Where the end turns of two phases cross in a servo motor, a separator must keep them apart. Heights are from the stack's end face; angles from the middle of the upper coil.

1. Below: two coils whose wires run outward at ±7.5°, 10.5 mm wide, with their top at 10.5 mm.
2. Above: the bow of one coil, from 55.7 to 65.9 mm radius, with its underside at 10.75 mm.
3. The upper coil's own sides rise at ±22.5°; their inner faces begin at about ±18°.
4. Outside: an insulating band with an inner radius of 66 mm.
5. Inside: the rotor, 49.5 mm in radius, is slid past and then turns.
6. Up to 300 V between the coils; 155 °C; varnished in place.
7. 60,000 a year.

This is a flat piece 0.25 mm thick, which fills the gap between the two tiers. I use polyester film between aramid papers, for 155 °C and a good hold in the varnish.

Its outline comes from what surrounds it. It spans 34°, so it passes between the upper coil's sides and still covers the lower wires with about 4 mm to spare on each side. The outer edge is rounded and ends just inside the band, so the two close the corner between them. The inner edge is straight, 50.5 mm from the axis at its nearest, which keeps it 1 mm off the rotor.

A steel-rule die cuts it in one stroke. The piece is symmetrical, so it can be laid in either way up and serves both ends of the stack.

The part in build123d (millimetres):

```python
"""Phase paper. Lies under the upper coil's bow, on the two lower coils that it crosses.

The motor's axis is z, and x points to the middle of the upper coil. z = 0 is the paper's lower face,
10.5 from the stack's end face.
"""

import math
from build123d import *

STATOR_BORE = 100
SLOT_R1 = 65.5
PAPER_T = 0.25
PAPER_ARC = 34
BAND_R = SLOT_R1 + 0.75


def polar(r, angle):
    return (r * math.cos(math.radians(angle)), r * math.sin(math.radians(angle)))


def outline(points):
    """A face through points (x, y), or (x, y, radius) where the corner is rounded."""
    with BuildSketch() as sketch:
        Polygon(*[p[:2] for p in points], align=None)
        for x, y, *radius in points:
            if radius:
                fillet(sketch.vertices().sort_by_distance((x, y, 0))[0], radius[0])
    return sketch.face()


def paper_points():
    inner, outer = STATOR_BORE / 2 + 0.5, BAND_R - PAPER_T - 0.05
    half, corner = math.tan(math.radians(PAPER_ARC / 2)) * inner, polar(outer, PAPER_ARC / 2)
    apex = outer / math.cos(math.radians(PAPER_ARC / 2))
    return [(inner, -half), (corner[0], -corner[1]), (apex, 0, outer - 1), corner, (inner, half)]


with BuildPart() as paper:
    with BuildSketch():
        add(outline(paper_points()))
    extrude(amount=PAPER_T)

result = paper.part
```
